Two inset doors of a camper cabinet have no upright beside them to carry their concealed hinges, so each needs a mounting of its own behind the 15 mm panel that the door closes; that makes 600 a year. The hinges want a flat face square to the panel, 9 mm back from the opening's hinge edge. Their plates sit 190 above and below the opening's middle, each 44 high and reaching from 27 to 67 behind the panel, with two screws 32 apart at 37. The heavier door weighs 1.3 kg, a shelf begins 80 mm behind one of the panels, and the panels' outer faces must stay unmarked.

The plates' reach sets the size. A strip of 15 mm birch plywood standing square to the panel, 70 deep and 440 long, covers both plates with 3 mm to spare at the back and 8 at each end. It also stays 10 mm clear of the shelf.

It is held by its front edge alone, so it has four cams, at 50 and 150 above and below the middle. Their bolts screw into blind holes in the panel's back, which keeps the outside unmarked. The outer cams' bores end 10.5 mm short of the hinge plates.

Cam bores and hinge pilots are all in the face toward the opening, so the router drills them in one set-up and the owner can reach every fixing through the doorway. The post is symmetrical about its middle, so the same piece serves both doors.

CAD program (FreeCAD, mm):

```python
"""Hinge post, drawn lying flat.

x runs along its height from the opening's middle, y back from the panel's rear face, z toward the opening.
"""

import FreeCAD as App
import Part
from FreeCAD import Vector

PLY = 15
POST_W, POST_L = 70, 440
CAM_D, CAM_DEPTH, CAM_EDGE = 15, 12, 24
BOLT_HOLE = 8
POST_CAM_XS = (-150, -50, 50, 150)
SCREW_PILOT = 2.5
METAL = 2  # flanges of the fittings
HINGE_PITCH = 380


def pair(pitch):
    return -pitch / 2, pitch / 2


ARM_SCREWS = [(x + dx, 37) for x in pair(HINGE_PITCH) for dx in pair(32)]

bolt_holes = [
    Part.makeCylinder(BOLT_HOLE / 2, CAM_EDGE - 4, Vector(x, 0, PLY / 2), Vector(0, 1, 0))
    for x in POST_CAM_XS
]

cam_holes = [
    Part.makeCylinder(CAM_D / 2, CAM_DEPTH, Vector(x, CAM_EDGE, PLY), Vector(0, 0, -1))
    for x in POST_CAM_XS
]

screw_holes = [
    Part.makeCylinder(SCREW_PILOT / 2, 12 - METAL + 1, Vector(x, y, PLY), Vector(0, 0, -1))
    for x, y in ARM_SCREWS
]

post = Part.makeBox(POST_L, POST_W, PLY, Vector(-POST_L / 2, 0, 0))
result = post.cut(cam_holes + screw_holes + bolt_holes).removeSplitter()

Part.show(result)
```
